A mower's cutting deck, with its engine, hangs from four cranks by four of these, so 4,000 are needed a year. Each is welded upright on the deck's 3 mm top sheet and lifts a pivot 115 mm above that sheet's upper face. The pivot is a pin with a shoulder 16 mm in diameter and 12 mm long, in a plain bush of 18 mm outside diameter. Of the 12 mm, 3 mm on each side must stay free for welding errors. The deck's weight is taken as 500 N in all, and bumps triple it. A stump can push each pivot fore and aft with 360 N, and a 15° side slope adds 32 N sideways. The welding jig needs the part to find its own place on the deck.

Taking 3 mm off each side of the 12 mm shoulder leaves 6 mm, so the hanger is a flat 6 mm S235 plate, laser cut with no bends. On a bump each one carries 375 N, and its bush sees 375 / (16 × 6) = 3.9 MPa.

The plate widens from a 32 mm round eye to an 80 mm base. The stump's 360 N at 115 mm gives 41 N m on 6 × 80² / 6 = 6,400 mm³, or 6.5 MPa. Sideways the plate is thin, but 32 N gives only 3.7 N m on 480 mm³, about 8 MPa.

A tab 40 mm long and 3 mm deep stands in a slot of the deck and ends flush with its underside, so the weld jig need not locate the foot. The eye is cut small and reamed to 18 mm, because a laser-cut edge is too rough and tapered for a pressed bush. It leaves 7 mm of metal all round.

CAD program (FreeCAD, mm):

```python
"""Deck hanger. Its tab stands in a slot of the deck, and its eye takes a bush."""

import math
import FreeCAD as App
import Part
from FreeCAD import Vector


def polar(radius, degrees):
    return Vector(radius * math.cos(math.radians(degrees)), radius * math.sin(math.radians(degrees)), 0)


DECK_T = 3
PLATE_T = 6
PIVOT_Z = 308
ARM_L, ARM_DROP = 152, 3
LEVER_TIP_R = 16
BUSH_D = 18
EYE_AT = polar(ARM_L, 180 + ARM_DROP)
DECK_TOP = 185
HANGER_BASE = 80
HANGER_TAB = 40
HANGER_H = PIVOT_Z + EYE_AT.y - DECK_TOP


def lug(width, height, hole, t, base):
    """A round-topped plate that stands on y = -height, with its hole at the origin."""
    foot, r = base / 2, width / 2
    lean = math.degrees(math.acos(r / math.hypot(foot, height)) - math.atan2(height, foot))
    left, right = polar(r, 180 - lean), polar(r, lean)
    sides = Part.makePolygon([left, Vector(-foot, -height, 0), Vector(foot, -height, 0), right])
    top = Part.Arc(right, Vector(0, r, 0), left).toShape()
    plate = Part.Face(Part.Wire(sides.Edges + [top])).extrude(Vector(0, 0, t))
    plate = plate.cut(Part.makeCylinder(hole / 2, t + 2, Vector(0, 0, -1)))
    return plate.translated(Vector(0, 0, -t / 2))


hanger = lug(2 * LEVER_TIP_R, HANGER_H, BUSH_D, PLATE_T, HANGER_BASE)
tab = Part.makeBox(HANGER_TAB, DECK_T, PLATE_T, Vector(-HANGER_TAB / 2, -HANGER_H - DECK_T, -PLATE_T / 2))

result = hanger.fuse(tab).removeSplitter()
Part.show(result)
```
